A toy robot senses hand gestures by infrared light reflected back through a bar on its belly. This part keeps the emitters' light from reaching the receivers directly.

Datum: the board's front face, z forward, x from the middle, y from the bar's centre line.
- Emitters at x = ±19 need room of 8 × 8 mm; receivers at x = ±7 need 12 × 8 mm. All are up to 6 mm high and look forward.
- The board is 1.2 mm thick, with 2.1 mm holes at x = ±25.
- The bar's rear face is at z = 7.1. Behind it is a hollow 55.1 × 3.0 mm, whose end skin is at z = 9.7.
- Light must not cross the bar's hollow from emitter to receiver.
- Indoor use, no outside load, 100,000 a year.

The leak to stop is the one inside the bar, since its hollow runs past all four devices. Walls on the board alone would end at z = 7.1 and leave that hollow open. So two barriers, 3.4 mm wide and 2.8 mm high, stand at x = ±14.3 and reach the skin at z = 9.7, with 0.1 mm above and below.

The body is a 53 × 11 mm block with four cells open to the board. Walls of 1.3 mm part emitter from receiver. The emitters look out through small windows, 4 × 2.8 mm, and the receivers through wide ones, 10.4 × 4 mm, to gather weak reflections. The cells' corners have a radius of 0.5 mm, which clears the receivers' room by 0.07 mm at z = 6; a radius of 1 mm would cut up to 0.14 mm into the 12 × 8 mm there.

ABS moulds cheaply, and stops the light if its black is carbon black; many black dyes let infrared through. Cells, windows and barriers all lie along z, so a plain two-plate mould makes them. Two 1.8 mm pegs place the part in the board's holes; board and bar hold it between them, so it needs no screw.

CAD program (build123d, mm):

```python
"""Sensor shroud. Z points forward; the board's front face is at Z = 13.2 and the bar's centre line at Y = -16."""

import math
from build123d import *

CUT = Mode.SUBTRACT
WALL = 2.0
GAP = 0.2
DRAFT = 0.7
BOARD_T = 1.2
BELLY_Z = 23.5
BAR_Y = -16
BAR_H = 5.4
BAR_PROUD = 0.7
BAR_FLANGE = (54, 9, 1.2)
SHROUD_CELLS, SHROUD_H, SHROUD_PEG_X = [(-19, 9), (-7, 12.4), (7, 12.4), (19, 9)], 11, 25
BAR_SKIN, BAR_WALL, EMITTER_SLOT, BARRIER_X, BARRIER_W = 1.3, 1.2, (4, 2.8), 14.3, 3.4
MAIN_BOARD_Z = 13.2


def tan(angle):
    return math.tan(math.radians(angle))


def rect(w, h, r=0, x=0, y=0):
    return [(x + i * w / 2, y + j * h / 2, r) for i, j in ((-1, -1), (1, -1), (1, 1), (-1, 1))]


def outline(corners, inset=0, z=0):
    """The closed wire through the rounded corners, moved inward by inset."""
    points, turns, edges = [Vector(c[0], c[1], z) for c in corners], [], []
    for k, corner in enumerate(corners):
        u, v = (points[k] - points[k - 1]).normalized(), (points[(k + 1) % len(points)] - points[k]).normalized()
        at = points[k] + Vector(-u.Y - v.Y, u.X + v.X) * (inset / (1 + u.dot(v)))
        r = max(corner[2] - math.copysign(1, u.cross(v).Z) * inset, 0.1) if len(corner) > 2 and corner[2] else 0
        half = math.acos(u.dot(v)) / 2
        turns.append((at - u * r * math.tan(half), at + (v - u).normalized() * r * (1 / math.cos(half) - 1), at + v * r * math.tan(half), r))
    for before, (start, middle, end, r) in zip([turns[-1], *turns], turns):
        if (start - before[2]).length > 1e-6:
            edges.append(Edge.make_line(before[2], start))
        if r:
            edges.append(Edge.make_three_point_arc(start, middle, end))
    return Wire(edges)


def sketch(corners, inset=0, z=0):
    return Face(outline(corners, inset, z))


def slab(corners, z0, z1, draft=0, inset=0):
    """An extrusion that has its outline at z0 and narrows toward z1."""
    face, way = sketch(corners, inset), Vector(0, 0, abs(z1 - z0))
    solid = Solid.extrude_taper(face, way, draft) if draft else Solid.extrude(face, way)
    return Pos(0, 0, z0) * (solid if z1 > z0 else solid.mirror(Plane.XY))


def post(x, y, d, tip, root, draft=DRAFT):
    """A boss, or the pin that cores a hole: d across at the tip."""
    plane, h = Plane((x, y, tip), x_dir=(1, 0, 0), z_dir=(0, 0, root - tip)), abs(root - tip)
    return Solid.make_cone(d / 2, d / 2 + h * tan(draft), h, plane) if draft else Solid.make_cylinder(d / 2, h, plane)


def hole(x, y, d, z0, z1):
    return post(x, y, d, z0, z1, 0)


BAR_SEAT = BELLY_Z - WALL

top = BAR_SEAT - BAR_FLANGE[2]
with BuildPart() as shroud:
    add(slab(rect(2 * SHROUD_PEG_X + 3, SHROUD_H, 1.5, 0, BAR_Y), MAIN_BOARD_Z, top, DRAFT))
    for x, width in SHROUD_CELLS:
        add(slab(rect(width, SHROUD_H - 2.4, 0.5, x, BAR_Y), MAIN_BOARD_Z, top - 1, DRAFT), mode=CUT)  # rounder corners would cut into the receivers' room
        add(slab(rect(*(EMITTER_SLOT if abs(x) > BARRIER_X else (width - 2, BAR_H - 1.4)), 1, x, BAR_Y), top - 2, top), mode=CUT)
    for x in (-BARRIER_X, BARRIER_X):  # light barriers between emitter and receiver fill the bar's hollow up to its skin
        add(slab(rect(BARRIER_W, BAR_H - 2 * BAR_WALL - GAP, 0, x, BAR_Y), top, BELLY_Z + BAR_PROUD - BAR_SKIN))
    add([hole(x, BAR_Y, 1.8, MAIN_BOARD_Z, MAIN_BOARD_Z - BOARD_T) for x in (-SHROUD_PEG_X, SHROUD_PEG_X)])

result = shroud.part
```
